- Job: hold the two hull sides of a toy tank at their spacing, in the nose.
- Positions in mm, y forward from the drive axle and z up from the floor.
- The sides' inner faces are 71 apart. Each has a slot 10.2 × 2.2 centred at (152.5, 32), rising 33° forward, with a 2 × 6 tapping screw through its middle.
- A 2 mm axle turns at (151, 40), and another at (112, 16.7).
- Fingers reach the battery cells from below, between the second axle and this part. That gap must be at least 28.
- It carries handling loads only, up to 2.6 N.
- 20,000 a year, for dry rooms.

The finger gap limits this part, not strength. It is a plain rectangle of 2 mm plywood, laser-cut, 71 wide and 18 long up the slope.

With 18, its lower edge lies at y = 144.4, which leaves 31 to the axle at y = 112. At 28 long the gap would shrink to about 27 and miss the requirement. Going much shorter is no use either, since the 10 wide tabs need wood beside them; 18 leaves 4 on each side. The upper axle passes 5.5 clear of its face.

Each tab reaches 1.8 into the 2 mm side, so the screw can draw the shoulder tight. The screw cuts its thread in a 1.3 slit that runs 5 behind the shoulder. The plate is symmetrical, so the builder can't fit it the wrong way round.

CAD program (FreeCAD, mm):

```python
"""Crosspiece, drawn flat. The origin is midway between its tabs, x runs across the hull, y up the slope, and z = 0 is its lower face."""

import FreeCAD as App
import Part
from FreeCAD import Vector

PLY = 2
TAB = 10
TAB_REACH, TAB_LEAD = PLY - 0.2, 0.4  # a tab ends below the face, so that the screw draws its shoulder tight
SLIT, SLIT_DEPTH = 1.3, 5
HULL_INSIDE = 71
CROSSPIECE_LENGTH = 18


def split_tabs(places, width=TAB):
    """A tab and its slit at each (point on the shoulder, direction)."""
    outline = Part.makePolygon([
        Vector(0, -width / 2, 0),
        Vector(TAB_REACH - TAB_LEAD, -width / 2, 0),
        Vector(TAB_REACH, -width / 2 + TAB_LEAD, 0),
        Vector(TAB_REACH, width / 2 - TAB_LEAD, 0),
        Vector(TAB_REACH - TAB_LEAD, width / 2, 0),
        Vector(0, width / 2, 0),
        Vector(0, -width / 2, 0),
    ])
    tab = Part.Face(outline).extrude(Vector(0, 0, PLY))
    slit = Part.makeBox(SLIT_DEPTH + PLY, SLIT, PLY, Vector(-SLIT_DEPTH, -SLIT / 2, 0))
    spots = [
        App.Placement(Vector(x, y, 0), App.Rotation(Vector(0, 0, 1), angle)).toMatrix()
        for (x, y), angle in places
    ]
    return [tab.transformed(spot) for spot in spots], [slit.transformed(spot) for spot in spots]


def both_edges(width, y=0):
    return [((width / 2, y), 0), ((-width / 2, y), 180)]


width = HULL_INSIDE
below = CROSSPIECE_LENGTH / 2
above = CROSSPIECE_LENGTH / 2
hole = 0

tabs, slits = split_tabs(both_edges(width))
plate = Part.makeBox(width, below + above, PLY, Vector(-width / 2, -below, 0))
plate = plate.multiFuse(tabs).removeSplitter()
for slit in slits:
    plate = plate.cut(slit)
if hole:
    plate = plate.cut(Part.makeCylinder(hole / 2, PLY))

result = plate.removeSplitter()
Part.show(result)
```
